- Two of these hold the plates of a gauge's movement apart, for good: 40,000 a year.
- Plates: brass, rear 1 mm and front 0.8 mm thick, 5.5 mm between faces, each with a 2 mm reamed hole per post.
- Each post also stops a toothed sector. It stands 10.06 mm from the sector's pivot, 48.2 degrees from mid-swing. The sector's flank lies 20.25 degrees from its middle and must be stopped after about 19.4 degrees.
- The outer end of a hairspring, bronze strip 0.05 x 0.6 mm, is hooked round one post and soft soldered.
- Room: 1 mm behind the rear plate, 3.1 mm in front of the front one.
- Loads: under 1 N, from knocks on the stop.

The stop sets the diameter. The flank arrives 48.2 - 20.25 - 19.4 = 8.55 degrees short of the post's centre, and 10.06 x sin 8.55° = 1.5 mm, so the body is 3 mm across. Its 5.5 mm length between square shoulders spaces the plates.

Tails of 1.96 mm pass through the 2 mm holes and are staked over. This takes no screws, which could work loose, and the movement needn't come apart again. The finished heads are 2.7 mm across, overlapping the holes by 0.35 mm all round. The rear one is 0.5 mm high and keeps half the room behind it free; the front one is 0.6 mm.

C260 brass suits both the staking and the soldered spring. With 40,000 a year and a plain stepped shape, the posts are cold headed, both tails extruded from the wire, with no undercuts. The tails are made straight and about 1.95 mm long, enough for plate and head at either end; the program shows them staked. Extruding takes 57% off the wire's area and leaves the tails hard, so the posts are annealed before staking, or the heads could split.

CAD program (CadQuery, mm):

```python
"""Post, drawn as staked; it is made with straight tails. z = 0 is the rear plate's front face."""

import cadquery as cq

PLATE_T = 0.8
POST_D = 3
POST_L = 5.5
POST_HOLE = 2
REAR_T = 1
POST_HEAD_D = 2.7
REAR_HEAD_T = 0.5
FRONT_HEAD_T = 0.6
PLAY = 0.04

lead = 0.1
tail = POST_HOLE - PLAY

post = (
    cq.Workplane("XY", origin=(0, 0, -REAR_T - REAR_HEAD_T))
    .circle(POST_HEAD_D / 2).extrude(REAR_HEAD_T)
    .faces(">Z").workplane().circle(tail / 2).extrude(REAR_T)
    .faces(">Z").workplane().circle(POST_D / 2).extrude(POST_L)
    .faces(">Z").workplane().circle(tail / 2).extrude(PLATE_T)
    .faces(">Z").workplane().circle(POST_HEAD_D / 2).extrude(FRONT_HEAD_T)
    .faces("<Z or >Z").edges().chamfer(lead)
)

result = post
```
